This is the left flank of a tilting cradle for a wafer cassette. Datum: the hinge axis and the cradle's middle, with the cradle lying flat.

The cassette's feet drop between the two flanks, 106 mm apart; its sides rise from there at 50 degrees and rest on your part. It puts 16 N on each flank. A hinge pin with a 5.9 mm spigot sits on the axis. A roller axle with the same spigot sits 177 mm along and 3 mm up; its 38 mm roller is held by a fork, and an operator may lean 50 N on it. A cross wall joins the flanks at 177 mm. A 3 mm leg closes the near end, 7.5 mm behind the axis.

Outside, a removable guard has its inner face 90.5 mm from the middle and M2.5 screws at 26 and 125 mm along, 38 mm up. They go into a nut bar, 107 x 6 x 3 mm, welded to the inside of your part. Upright, the platform's plate lies 11 mm behind the axis, with its edge 5 mm below. With the plate held so, the cradle's roller end swings 90 degrees down from lying flat. In use the plate lies level, and the same swing lifts the roller end from flat to upright. 300 a year, clean room.

One laser-cut blank of 1.5 mm 304, bent and then polished, does the whole flank without seams for dirt. The wall stands 53 mm from the middle. A slope at 50 degrees rises 26 mm from it and centres the cassette, and a flat lip runs out to 90.5 mm.

From the lip a flange 109 mm long turns down 11 mm. It stiffens the edge and gives the guard a flat face with two 2.9 mm holes. Small relief notches at its ends keep the bend from tearing the lip.

The wall's lower edge lies 15 mm under the axis, 1 mm above the lowest point of the roller. Near the hinge it is cut back to 7.5 mm round the axis, so it clears the plate by 3.5 mm at every angle. With the plate upright, the heel of the deeper part swings back under the plate's edge, 3 mm below it.

Two 6 mm holes take the spigots for welding, which places pin and axle from the same laser cut.

The model, in CadQuery:

```python
"""Cradle side left. One blank: wall, slope, lip, and the guard's flange.

The hinge axis lies at x = -11, z = 5, and the cradle's middle at y = 0. The roller end points toward -X, and Z is up.
"""

from math import radians, tan
import cadquery as cq

clear = {2: 2.2, 2.5: 2.9, 3: 3.4, 4: 4.5, 6: 6.6}
seat_h = 5
hinge_x = -11
hinge_z = 5
sheet_t, bend_r = 1.5, 1.5
outer_r = bend_r + sheet_t
wall_y, wall_low, wall_top = 53, -10, 23
slope, slope_rise = 50, 26
lip_from_y, lip_y, lip_z, lip_r = wall_y + slope_rise / tan(radians(slope)), 90.5, wall_top + slope_rise, 10
wall_setback, lip_setback = (outer_r * tan(radians(bend / 2)) for bend in (90 - slope, slope))
side_end = -197
leg_drop = 1.5
side_start = leg_drop - seat_h
boss_r, heel_x = side_start - hinge_x, -19  # the wall's heel clears the plate's rear edge
hem_from, hem_to, hem_low, relief_w, relief_deep = -141, -32, 38, 1.5, 1
hem_y = lip_y - outer_r
relief_y, relief_r = hem_y - relief_deep - relief_w / 2, 0.7
corner_r = 3
guard_low = -11
guard_screw_x, guard_screw_z, guard_screw_pitch = -86.5, 43, 99
guard_screws = [(guard_screw_x + k * guard_screw_pitch / 2, guard_screw_z) for k in (-1, 1)]
roller_d = 38
roller_x = -188
roller_z = guard_low + roller_d / 2
spigot_hole = 6
wall_outline = [(side_end, wall_top - wall_setback), (side_end, wall_low, corner_r), (heel_x, wall_low, corner_r), (heel_x, hinge_z - boss_r, 0.8),
                (side_start, hinge_z - boss_r, boss_r), (side_start, wall_top - wall_setback)]
lip_outline = [(side_start, lip_from_y + lip_setback), (side_start, lip_y, corner_r),
               (hem_to + relief_w, lip_y), (hem_to + relief_w, relief_y, relief_r), (hem_to, relief_y, relief_r), (hem_to, hem_y),
               (hem_from, hem_y), (hem_from, relief_y, relief_r), (hem_from - relief_w, relief_y, relief_r), (hem_from - relief_w, lip_y),
               (side_end, lip_y, lip_r), (side_end, lip_from_y + lip_setback)]


def outline(corners):
    """A sketch through the corners, rounded where they name a radius."""
    points = [c[:2] for c in corners]
    sketch = cq.Sketch().polygon(points + points[:1])
    for u, v, radius in (c for c in corners if len(c) == 3):
        sketch.reset().vertices(cq.selectors.NearestToPointSelector((u, v, 0))).fillet(radius)
    return sketch.reset()


def across(y):
    """A workplane parallel to XZ at y, with u = x and v = z."""
    return cq.Workplane("XZ", origin=(0, y, 0))


section = [(wall_y, wall_top - outer_r), (wall_y, wall_top, outer_r), (lip_from_y, lip_z, outer_r), (lip_from_y + outer_r, lip_z),
           (lip_from_y + outer_r, lip_z - sheet_t), (lip_from_y + lip_setback * sheet_t / outer_r, lip_z - sheet_t, bend_r),
           (wall_y + sheet_t, wall_top - wall_setback * sheet_t / outer_r, bend_r), (wall_y + sheet_t, wall_top - outer_r)]
hem = [(hem_y - 1, lip_z), (lip_y, lip_z, outer_r), (lip_y, hem_low), (lip_y - sheet_t, hem_low),
       (lip_y - sheet_t, lip_z - sheet_t, bend_r), (hem_y - 1, lip_z - sheet_t)]

bends = cq.Workplane("YZ", origin=(side_end, 0, 0)).placeSketch(outline(section)).extrude(side_start - side_end)
wall = across(wall_y).placeSketch(outline(wall_outline)).extrude(-sheet_t)
lip = cq.Workplane("XY", origin=(0, 0, lip_z)).placeSketch(outline(lip_outline)).extrude(-sheet_t)
flange = cq.Workplane("YZ", origin=(hem_from, 0, 0)).placeSketch(outline(hem)).extrude(hem_to - hem_from)

spigot_holes = (
    across(wall_y)
    .pushPoints([(hinge_x, hinge_z), (roller_x, roller_z)])
    .circle(spigot_hole / 2)
    .extrude(-sheet_t)
)
screw_holes = across(lip_y).pushPoints(guard_screws).circle(clear[2.5] / 2).extrude(sheet_t)

part = bends.union(wall).union(lip).union(flange).cut(spigot_holes).cut(screw_holes)

result = part.mirror("XZ")
```
